A sleeved cable, 3.2 mm in diameter, runs from the heated lid of a bench incubator down into its base, where there are mains parts. It enters through a raised port, sized to pass the cable's plug. Your part closes it against spills and wiping liquid, and keeps the cable off the port's edge.

The port is a round-ended slot, 17 × 7 mm at the top, narrowing by 0.5° a side over its 7.5 mm depth. Its rim is 1.7 mm wide and flat. The space below is open. Above the rim there is room for 23 × 12 mm.

The part is pushed in from above by hand and must stay there while the lid swings through 90°. Clips on both sides take any pull on the cable. It can be threaded on before the plug is fitted. Liquids: water and 70% ethanol. Volume: 2,000 a year.

Since the plug is fitted later, the grommet can be a closed piece with a plain 3.2 mm hole and no slit for liquid to enter. Moulded silicone suits it: it squeezes into the port, snaps behind it, and bears water and ethanol.

- **Body.** It is 17.3 × 7.3 mm at the top and follows the port's 0.5° taper, so it is squeezed by 0.15 mm a side over the full 7.5 mm. That seals the port and presses the silicone toward the cable.
- **Flange.** At 20 × 10 mm and 1.5 mm thick, it rests on the rim, stops the grommet from going through, and stays within the room above.
- **Barb.** Below the port the section steps out to 18 × 8 mm, over 0.5 mm a side more than the port's lower end, and holds it in. It then tapers at 30° to about 16.3 × 6.3 mm, which enters the 17 × 7 mm opening easily.

The part in FreeCAD (millimetres):

```python
"""Grommet. Seals the base's raised port and grips the lid's cable, on which it goes before the plug."""

import math

import FreeCAD as App
import Part
from FreeCAD import Vector

SHELL_WALL = 3
PORT = (17, 7)
PORT_H = 4.5
GROMMET_LIP, GROMMET_BARB, GROMMET_SQUEEZE = 1.5, 0.5, 0.15
LID_CABLE = 3.2


def port(grow):
    return PORT[0] + 2 * grow, PORT[1] + 2 * grow


def slot(length, width, z):
    r = width / 2
    x = length / 2 - r
    return Part.Wire([
        Part.makeLine(Vector(-x, -r, z), Vector(x, -r, z)),
        Part.Arc(Vector(x, -r, z), Vector(x + r, 0, z), Vector(x, r, z)).toShape(),
        Part.makeLine(Vector(x, r, z), Vector(-x, r, z)),
        Part.Arc(Vector(-x, r, z), Vector(-x - r, 0, z), Vector(-x, -r, z)).toShape(),
    ])


def tapered(grow, z, depth, taper):
    """A port-shaped plug from z down, drawn in by taper degrees."""
    inset = depth * math.tan(math.radians(taper))
    top = slot(*port(grow), z)
    bottom = slot(*port(grow - inset), z - depth)
    return Part.makeLoft([top, bottom], True, True)


lip = Part.Face(slot(*port(GROMMET_LIP), 0)).extrude(Vector(0, 0, GROMMET_LIP))
neck = tapered(GROMMET_SQUEEZE, 0, PORT_H + SHELL_WALL, 0.5)
barb = tapered(GROMMET_BARB, -PORT_H - SHELL_WALL, GROMMET_LIP, 30)
grommet = lip.fuse(neck).fuse(barb).removeSplitter()

bottom = -PORT_H - SHELL_WALL - GROMMET_LIP
hole = Part.makeCylinder(LID_CABLE / 2, GROMMET_LIP - bottom + 2, Vector(0, 0, bottom - 1))

result = grommet.cut(hole)
Part.show(result)
```
